Staff empty the robot's dirty water through a hose that is parked in a recess at the right rear corner of the body. Please design the recess's two upright walls, 50 a year.

Datum: the upright line where the walls meet, at the bottom of the opening. The opening in the skin is 522 high. The skin is 2 mm aluminium, its outer faces 80 mm from the datum, one to the right and one to the rear; the walls must close the gap to both. Top and bottom get covers of their own.

The hose, 46 mm in diameter, comes through the wall that faces rearward, 40 to the right and 45 up. Its moulded elbow snaps into a 51 mm hole in 2 mm sheet. It then stands upright, 42 mm off that wall, in a clip with two M5 screws, 12 and 68 to the right and 380.5 up. Drips are normal.

The elbow wants a 2 mm wall and the skin is 2 mm aluminium, so both walls are one piece of 2 mm 5052, laser-cut and folded once. A single bend with a 2 mm inside radius replaces an upright weld in the corner where drips collect.

Each wall is 78 mm long, measured on its visible face. That brings it to the inside of the skin, where it is welded; then the whole panel is powder-coated. The height is the full 522 of the opening. Top and bottom edges are plain, since separate covers close them.

The rearward-facing wall has three holes: 51 mm for the elbow, centred 40 from the corner and 45 up, and two of 5.5 mm for the clip, at 12 and 68. They are cut in the flat.

The part in build123d (millimetres):

```python
"""Hose pocket."""

import math
from build123d import *

UP = (0, 0, 1)
RIGHT = (1, 0, 0)
FORE = (0, 1, 0)
SIDES, CUT = (1, -1), Mode.SUBTRACT
CLEAR = {3: 3.4, 4: 4.5, 5: 5.5, 6: 6.6, 8: 9, 10: 11}
HALF_W = 330
CORNER_R = 80
SKIN = 2
CORNER_X = HALF_W - CORNER_R
HOSE_POCKET = (393, 915)
POCKET_X = CORNER_X + CORNER_R / 2
DRAIN_Z = 438
CLIP_Z = 766
CLIP_T = 15
CLIP_PITCH = 56
HOSE_D = 46


def outline(*corners):
    """A face through corners (u, v) or (u, v, radius)."""
    edges, runs = [], []
    for before, corner, after in zip(corners[-1:] + corners[:-1], corners, corners[1:] + corners[:1]):
        p, r = Vector(*corner[:2]), sum(corner[2:])
        back, on = (Vector(*before[:2]) - p).normalized(), (Vector(*after[:2]) - p).normalized()
        half = math.radians(back.get_angle(on)) / 2
        runs.append((p + back * r / math.tan(half), p + on * r / math.tan(half)))
        if r:
            edges.append(Edge.make_three_point_arc(runs[-1][0], p + (back + on).normalized() * (r / math.sin(half) - r), runs[-1][1]))
    edges += [Edge.make_line(a[1], b[0]) for a, b in zip(runs, runs[1:] + runs[:1]) if (a[1] - b[0]).length > 1e-6]
    return Face(Wire.combine(edges)[0])


def strip(t, r, *path):
    """The section of a sheet that lies to the left of path and is bent to the inside radius r."""
    points = [Vector(*p) for p in path]
    ways = [(b - a).normalized() for a, b in zip(points, points[1:])]
    near, far = [], []
    for p, a, b in zip(points, ways[:1] + ways, ways + ways[-1:]):
        q, turn = p + Vector(-a.Y - b.Y, a.X + b.X) * t / (1 + a.dot(b)), a.cross(b).Z
        radii = (0, 0) if abs(turn) < 1e-9 else (r + t, r) if turn > 0 else (r, r + t)
        near.append((p.X, p.Y, radii[0]))
        far.append((q.X, q.Y, radii[1]))
    return outline(*near, *far[::-1])


def slab(axis, face, start, end, mode=Mode.ADD):
    """Extrudes a face along an axis; its (u, v) are (y, z), (x, z) or (x, y)."""
    plane, way = {"x": (Plane.YZ.offset(start), RIGHT), "y": (Plane.XZ.offset(-start), FORE), "z": (Plane.XY.offset(start), UP)}[axis]
    extrude(plane * face, end - start, dir=way, mode=mode)


def rods(d, starts, way, length, mode=Mode.ADD):
    add([Solid.make_cylinder(d / 2, length, Plane(p, z_dir=way)) for p in starts], mode=mode)


def holes(d, starts, way, depth):
    rods(d, starts, way, depth, CUT)


def pocket(side, heights):
    """The two walls of a corner pocket about the corner's centre."""
    reach = CORNER_R - SKIN
    path = [(0, -reach), (0, 0), (side * reach, 0)]
    slab("z", strip(SKIN, SKIN, *path[::side]), 0, heights[1] - heights[0])


x = POCKET_X - CORNER_X
with BuildPart() as walls:
    pocket(1, HOSE_POCKET)
    holes(HOSE_D + 5, [(x, 0, DRAIN_Z - HOSE_POCKET[0])], FORE, SKIN)
    holes(CLEAR[5], [(x + s * CLIP_PITCH / 2, 0, CLIP_Z + CLIP_T / 2 - HOSE_POCKET[0]) for s in SIDES], FORE, SKIN)

result = walls.part
```
